This is the hinge piece of a robot's elbow, which also holds the motor that twists the forearm; the elbow axis (x) and the forearm's (z, up) cross at the datum. The upper arm's plates stand at x = 18 and -27. A pulley bears at x = 16 with a 25 mm bearing ring, four M3 screws 8.5 mm from the axis and two 3 mm dowels on a 19 mm circle; the dowels stand at y, z = 4.75, -8.23 and opposite, with a screw 30 degrees to each side of each. An 8 mm pin enters from x = -26.5. The gearmotor is 17 mm across and 57 long, with a 6 mm pilot and two M2 threads on a 12 mm circle; its face belongs at z = -26, shaft down. The forearm turns on a 20 x 32 x 7 bearing below z = -21, and has a stop slot 17.15 mm from its axis. The elbow's peak torque is 19 N m; five a year.

Motor, hinge and forearm bearing all want the same spot, so I nest them. The block is a barrel of 19 mm radius along the elbow axis, 42 mm long, with 0.5 mm to spare at the idle plate. A 17.2 mm bore goes down through it for the gearmotor, whose tail stands out at the top.

The forearm's bearing fits round the same motor, on a spigot of 20 mm. Its wall is then only 1.4 mm, so I check it at the elbow's peak: the ring's section modulus is about 350 mm3, and 19,000 / 350 = 54 MPa. 6061 yields at 240. A 2 mm floor closes the spigot and takes the motor's pilot and two countersunk screws. The spigot is 0.04 mm under the bearing's bore and nothing clamps the inner ring, so that must be bonded on with retaining compound.

On the drive side a low 28 mm boss touches the bearing's inner ring, with threads and dowel seats for the pulley. The pin's hole is 9 mm deep and stops well short of the motor. A small hole underneath takes the stop pin. With features on four sides, it is milled from the solid.

The model, in build123d:

```python
"""Elbow block."""

import math
from collections import namedtuple
from functools import cache
from build123d import *

UPPER_ARM = 152
STOP_PIN = 2
SLIP = 0.04  # a pilot is so much under its bore
BOND = 0.03  # room for retaining compound round the miniature bearings and the stop pins
DOWEL_FIT = 0.02  # the reamer for a pressed m6 dowel is so much under its size
LEAD_IN = 0.3
Thread = namedtuple("Thread", "pitch clear head key")
THREADS = {1.6: Thread(0.35, 1.8, 3, 1.5), 2: Thread(0.4, 2.4, 3.8, 1.5), 2.5: Thread(0.45, 2.9, 4.5, 2), 3: Thread(0.5, 3.4, 5.5, 2.5), 4: Thread(0.7, 4.5, 7, 3)}
SUNK_HEAD = 2.24  # ISO 10642, times the thread
BEARINGS = {  # bore, outside, width
    "683": (3, 7, 3), "686": (6, 13, 5), "688": (8, 16, 5), "608": (8, 22, 7), "MR148": (8, 14, 4), "6700": (10, 15, 4), "6900": (10, 22, 6), "6002": (15, 32, 9),
    "6803": (17, 26, 5), "6804": (20, 32, 7), "6805": (25, 37, 7), "6806": (30, 42, 7), "6707": (35, 44, 5), "6708": (40, 50, 6), "6808": (40, 52, 7),
}
Unit = namedtuple("Unit", "name d circle bolts bearing ring_top ring_end step cup boss out_circle out_bolts out_screw stator stack rotor")
SMALL = Unit("Small", 50, 44, 6, "6805", -11.5, -16, 38, 35, 27, 17, 9, 3, 38, 9, 22)  # size 14
SHAFT_D = 8
JOINT_PULLEY_R = 21
IDLE_X = -27
SIDE_GAP = 0.5
JOINT_BEARING, JOINT_BEARING_X = "6805", 16  # static rating 2.6 kN, against 1.2 from the rope
BLOCK_X = JOINT_BEARING_X - SIDE_GAP
DRIVE_HALF = SMALL.d / 2 + 1
Casing = namedtuple("Casing", "rows notches holes")
ARM_SHELL = Casing(((-35, 35, -20, -35), (-55, 36, -17.5, -41), (-80, 36, -17.5, -41), (-114, 35, -20, -35)), ((19, -140, -96, 14),), ((-18, -50, 7), (-12, -74, 24)))
Limb = namedtuple("Limb", "name top motor length pulley clocks drive_screws idle_screws shell_screws shell board board_edge drive_dowel idle_dowel")
ARM_SCREWS_AT = ((-14, -41), (14, -41))
ARM_LIMB = Limb("Upper arm", -35, -78, UPPER_ARM, JOINT_PULLEY_R, (60, -60), ARM_SCREWS_AT, ARM_SCREWS_AT, (-48, -109), ARM_SHELL, -78, DRIVE_HALF, (6.5, -41), (6.5, -41))
PULLEY_SCREW_X = 27
PIN_DEPTH = 8
Gearmotor = namedtuple("Gearmotor", "gear_d gear_l motor_d motor_l pilot shaft shaft_l circle screws")
TWIST_MOTOR = Gearmotor(17, 33, 17, 24, 6, 4, 10, 12, 2)  # geared 250:1; the gearhead bears 0.5 N m, and 0.7 at peak
FACE_WALL = 2
ELBOW_R = 19
TWIST_FACE = -26
CUP_TOP = -21
TWIST_STOP_R = 17.15
WAYS = {sign + name: Vector(way) * (1 if sign == "+" else -1) for sign in "+-" for name, way in zip("XYZ", ((1, 0, 0), (0, 1, 0), (0, 0, 1)))}
ORIGIN = (0, 0)


def plane(axis, level):
    """The sketch plane across an axis; its coordinates are (y, z), (x, z) or (x, y)."""
    return {"X": Plane.YZ.offset(level), "Y": Plane.XZ.offset(-level), "Z": Plane.XY.offset(level)}[axis]


def facing(way, level, at=ORIGIN, turn=0):
    """A place on that plane, with its z pointing the way given."""
    on = plane(way[1], level)
    return Plane(on.from_local_coords(at), x_dir=on.x_dir, z_dir=WAYS[way]).location * Rot(0, 0, turn)


def polar(r, angle, about=ORIGIN):
    return about[0] + r * math.cos(math.radians(angle)), about[1] + r * math.sin(math.radians(angle))


def circle_of(d, count, start=0):
    return [polar(d / 2, start + 360 * k / count) for k in range(count)]


def disc(d, at=ORIGIN):
    return Face(Wire.make_circle(d / 2, Plane(Vector(at))))


def hull(*circles):
    """What a taut band encloses, led anticlockwise round circles (u, v, r); r = 0 is a corner, a negative r a hollow."""
    pairs = list(zip(circles, circles[1:] + circles[:1]))
    normals = [math.degrees(math.atan2(b[1] - a[1], b[0] - a[0]) - math.acos((a[2] - b[2]) / math.dist(a[:2], b[:2]))) for a, b in pairs]
    edges = []
    for k, (a, b) in enumerate(pairs):
        if a[2]:
            wrap = (normals[k] - normals[k - 1]) % 360 - (360 if a[2] < 0 else 0)
            edges.append(Edge.make_three_point_arc(*(polar(a[2], normals[k - 1] + wrap * t, a) for t in (0, 0.5, 1))))
        edges.append(Edge.make_line(polar(a[2], normals[k], a), polar(b[2], normals[k], b)))
    return Face(Wire(edges))


def pad(axis, start, end, *sketches, mode=Mode.ADD):
    """Extrudes sketches along an axis, from one level to another."""
    extrude([plane(axis, start) * sketch for sketch in sketches], end - start, dir=WAYS["+" + axis], mode=mode)


def section_of(corners):
    """Half a section from corners (diameter, z); a third number chamfers the corner."""
    points = [Vector(c[0] / 2, c[1]) for c in corners]
    cut = []
    for k, (corner, p) in enumerate(zip(corners, points)):
        cut += [p + (points[(k + step) % len(points)] - p).normalized() * corner[2] for step in (-1, 1)] if len(corner) > 2 else [p]
    return Plane.XZ * Face(Wire.make_polygon(cut))


def sink(places, *corners):
    """Cuts a round tool of that section at each place."""
    tool = Solid.revolve(section_of([(0, corners[0][1]), *corners, *([(0, corners[-1][1])] if corners[-1][0] else [])]), 360, Axis.Z)
    with Locations(*places):
        add(tool, mode=Mode.SUBTRACT)


def bore(place, *steps, lead=LEAD_IN):
    """A stepped bore under a place: (diameter, depth), ..., with a lead-in at its mouth."""
    corners, top = [(steps[0][0] + 2 * lead, 0)] if lead else [], -lead
    for d, depth in steps:
        corners, top = corners + [(d, top), (d, -depth)], -depth
    sink([place], *corners)


class Screws(namedtuple("Screws", "kind size length grip seats")):
    """Equal screws. Each seat lies under a head, z toward it; grip is what the screw passes before its thread begins."""

    def moved(self, place):
        return self._replace(seats=[place * seat for seat in self.seats])


def screws(kind, size, length, grip, way, level, points):
    return Screws(kind, size, length, grip, [facing(way, level, at) for at in points])


def clear(pattern, deep=0, through=None):
    """Clearance holes: countersunk for such heads, or counterbored so deep."""
    thread, end = THREADS[pattern.size], -(through or pattern.grip)
    head = SUNK_HEAD * pattern.size if pattern.kind == "Countersunk" else thread.head + 0.5
    cone = (head - thread.clear) / 2 if pattern.kind == "Countersunk" else 0
    sink(pattern.seats, *([(head, deep)] if deep else []), *([(head, 0)] if deep or cone else []), (thread.clear, -cone), (thread.clear, end))


def tap(pattern, through=None):
    """Tapped holes: through so thick a wall, or blind with room for the tap's lead."""
    d, pitch, top = pattern.size, THREADS[pattern.size].pitch, -pattern.grip
    thread_end = -pattern.length - 1.6 * pitch
    floor = thread_end - 1.6 * pitch
    blind = [(d, thread_end), (d - pitch, thread_end), (d - pitch, floor), (0, floor - (d - pitch) / 2 * math.tan(math.radians(20)))]
    sink(pattern.seats, (d, top), *([(d, top - through)] if through else blind))


class Dowels(namedtuple("Dowels", "d length depth seats")):
    """Equal dowels, ISO 2338. Each seat lies in the face of the piece that the dowel is pressed so deep into, z out of it."""

    def moved(self, place):
        return self._replace(seats=[place * seat for seat in self.seats])


def dowels(d, length, depth, way, level, points):
    return Dowels(d, length, depth, [facing(way, level, at) for at in points])


def dowel_seats(pattern, through=None):
    for seat in pattern.seats:
        bore(seat, (pattern.d + (BOND if pattern.d == STOP_PIN else -DOWEL_FIT), through or pattern.depth + 0.5))


def face_screws(motor):
    return screws("Countersunk", 2, 5, FACE_WALL, "+Z", FACE_WALL, circle_of(motor.circle, motor.screws, 90))


TWIST_PLACE = facing("-Z", TWIST_FACE)
PULLEY_SCREWS = screws("Cap", 3, 16, PULLEY_SCREW_X - JOINT_BEARING_X, "+Z", PULLEY_SCREW_X, [polar(8.5, side + angle) for side in (0, 180) for angle in (-30, 30)])
PULLEY_DOWELS = dowels(3, 10, 4.5, "+Z", JOINT_BEARING_X, circle_of(19, 2))
TWIST_STOP = dowels(STOP_PIN, 6, 3, "-Z", CUP_TOP + 1, [(-TWIST_STOP_R, 0)])


def pivot_seats(*clocks, through=None):
    """On the block of a knee, ankle or elbow: the pulley's boss, its screws and dowels for each way it is turned, and the pin's hole."""
    pad("X", BLOCK_X, JOINT_BEARING_X, disc(BEARINGS[JOINT_BEARING][0] + 3))
    turned = [facing("+X", 0, turn=clock) for clock in clocks]
    seats = {tuple(round(v, 3) for v in seat.position): seat for place in turned for seat in PULLEY_SCREWS.moved(place).seats}
    tap(PULLEY_SCREWS._replace(seats=list(seats.values())), through)
    for place in turned:
        dowel_seats(PULLEY_DOWELS.moved(place), through)
    bore(facing("-X", IDLE_X + SIDE_GAP), (SHAFT_D, PIN_DEPTH + 1))


def gearmotor_seat(place, motor):
    bore(place * Rot(180, 0, 0), (motor.pilot, FACE_WALL), lead=0)
    clear(face_screws(motor).moved(place))


@cache
def make_elbow_block():
    """A barrel that holds the twist gearmotor, and carries the forearm's bearing on its spigot."""
    seat = BEARINGS["6804"][0]
    with BuildPart() as part:
        pad("X", IDLE_X + SIDE_GAP, BLOCK_X, hull((-12, CUP_TOP + 1, 0), (12, CUP_TOP + 1, 0), (0, 0, ELBOW_R)))
        pad("Z", CUP_TOP, CUP_TOP + 1, disc(seat + 3))
        pad("Z", TWIST_FACE - FACE_WALL, CUP_TOP, disc(seat - SLIP))
        bore(facing("+Z", ELBOW_R + 1), (TWIST_MOTOR.gear_d + 0.2, ELBOW_R + 1 - TWIST_FACE), lead=0)
        gearmotor_seat(TWIST_PLACE, TWIST_MOTOR)
        pivot_seats(ARM_LIMB.clocks[1])
        dowel_seats(TWIST_STOP)
    return part.part


result = make_elbow_block()
```
